- A rest that lets the right little finger steady a pocket trumpet.
- Datum: centre of the tube bend that it is soldered to; x toward the bell, y up, both in the plane of the bend.
- Host: 12 mm tube bent to a 31.5 mm centre-line radius; the upper quarter on the bell side is free.
- The finger, up to 18 mm thick, enters from the bell side and bears about 57 mm above the datum, near x = -2.
- Worst load: 40 N toward -x at that point.
- Skin contact and sweat; no sharp edges.
- Made for 500 instruments a year.

The finger needs a curl that is open toward the bell, with a firm root on a curved tube. A shape that bends and tapers all along suits lost-wax casting in brass, tumbled smooth afterwards.

The foot follows the bend and is hollowed to a saddle for its 12 mm tube, so the solder has a long face. From there the hook rises and curls over, leaving an opening of about 23 mm for the finger.

The sections are ellipses, up to 6 mm wide, thickest in the rising part and thinning to 1.4 mm at the tip, where there is little load. Where the hook leaves the tube, 40 N acts on a lever of about 18.6 mm. On 10.6 mm³ that gives 70 MPa, below yield for cast brass but worth a pull test.

The casting gate sits in the saddle and is drilled away, so its scar is hidden.

The model, in FreeCAD:

```python
"""Hook."""

from math import radians, tan
import FreeCAD as App
import Part
from FreeCAD import Vector

Z = Vector(0, 0, 1)
TUBE = 12
SOLDER = 0.02
DRILL_POINT = 118
LEAD_R = 31.5
GATE_SPOT, GATE_DEPTH = 4.2, 0.1  # the gate under a foot is drilled away
HOOK = ((30.3, 23.1, 1.3, 2.2), (25.4, 28.5, 1.6, 2.9), (18.7, 33.2, 1.7, 3), (11.1, 37, 2.1, 3), (3.5, 41.5, 2.3, 2.8),
        (-2.8, 49, 2.2, 2.4), (-4.2, 57, 2.1, 2.2), (-2.4, 63.5, 2, 2.1), (1.2, 66.8, 1.7, 1.8), (5.4, 66.6, 1.2, 1.3), (9, 64.4, 0.7, 0.7))


def point(d):
    return d / 2 / tan(radians(DRILL_POINT / 2))


def drilling(d, length):
    """A drilled hole: full size from z = 0 upward, its point below."""
    tip = Part.makeCone(0, d / 2, point(d), Vector(0, 0, -point(d)))
    return Part.makeCylinder(d / 2, length).fuse(tip)


HOOK_WAY = Vector(*HOOK[2][:2]).normalize()
HOOK_GATE = App.Placement(
    HOOK_WAY * (LEAD_R + TUBE / 2 + GATE_DEPTH),
    App.Rotation(Z, Z.cross(HOOK_WAY), HOOK_WAY * -1, "ZXY"),
)


def hook_body():
    curve = Part.BSplineCurve()
    curve.interpolate(
        Points=[Vector(x, y, 0) for x, y, *_ in HOOK],
        Parameters=[float(i) for i in range(len(HOOK))],
    )
    spine = curve.toShape()
    sections = []
    for i, (x, y, thick, wide) in enumerate(HOOK):
        ellipse = Part.Ellipse(Vector(x, y, 0), wide, thick)
        ellipse.Axis = spine.tangentAt(i)
        ellipse.XAxis = Z
        sections.append(Part.Wire(ellipse.toShape()))
    return Part.makeLoft(sections, True, False, False, 8)


# the torus seam lies on the inside of the ring, clear of the hook
lead = Part.makeTorus(LEAD_R, TUBE / 2 + SOLDER, Vector(0, 0, 0), Z, -180, 180, 360)
gate = drilling(GATE_SPOT, 1)
gate.Placement = HOOK_GATE

result = hook_body().cut(lead).cut(gate)
Part.show(result)
```
